A blade fuse stands upright in its bay, and something must carry its lower end plate and lead the blade into the clip below. That is this part. It is live at 690 V but is not in the current's path.

Depths are from the back plate, heights downward from the fuse's centre.

- Fuse: the end plate rests at height 28.25 mm. The body is 30 mm wide. The blade is 6 mm thick, points down through the part, and its inner edge stops at depth 80 mm.
- Copper bar that carries the part: 20 mm wide, from depth 62.5 to 65 mm, with its end at height 30.25 mm.
- Clip: begins at height 30.5 mm.
- Bay: 31 mm wide, open to the front at depth 105 mm.

The load is the fuse's weight and the rub of its blade. We build 80,000 poles a year, with one in each.

The support plane lies at 28.25 mm and the bar ends at 30.25 mm, so a flat 2 mm plate fills the space and stays 0.25 mm clear of the clip. No bend is needed: the part is blanked from strip.

It is copper ETP because it is welded to the end of a copper bar and silver-plated.

The foot is 20 mm wide, like the bar, and covers the full 2.5 mm of its end. In the bay the plate widens to 25 mm, within the 31 mm available. A 7 mm slot splits this into two wings of 9 mm, which bear the end plate on both sides of the blade.

The slot leaves 0.5 mm on each side of the 6 mm blade and ends at depth 80 mm, where the blade stops. Over its last 4 mm it opens to about 10 mm, to catch a fuse that is held off centre.

The part in CadQuery (millimetres):

```python
"""Fuse rest. Stands in a slot of the bay's floor. Its wings bear the fuse's end plate, and the slot between them guides the blade.
Y is the depth from the back plate. Z points down from the support plane, so Z = 0 is at height 28.25."""

import cadquery as cq

FLOOR = 65
BAR_W = 20
BAR_T = 2.5
TAIL_END = 30.25
CLIP_Y = 28.25
REST_W, REST_T, REST_FRONT, REST_SLOT, BLADE_X = 25, TAIL_END - CLIP_Y, 98, 7, 80  # the flat wings over the lower clip

side = [(BAR_W / 2, FLOOR - BAR_T), (BAR_W / 2, FLOOR + 2), (REST_W / 2, FLOOR + 8), (REST_W / 2, REST_FRONT),
        (REST_SLOT / 2 + 1.5, REST_FRONT), (REST_SLOT / 2, REST_FRONT - 4), (REST_SLOT / 2, BLADE_X)]
rest = (
    cq.Workplane("XY")
    .polyline(side + [(-x, y) for x, y in reversed(side)])
    .close()
    .extrude(REST_T)
    .edges("|Z")
    .fillet(1)
)

result = rest
```
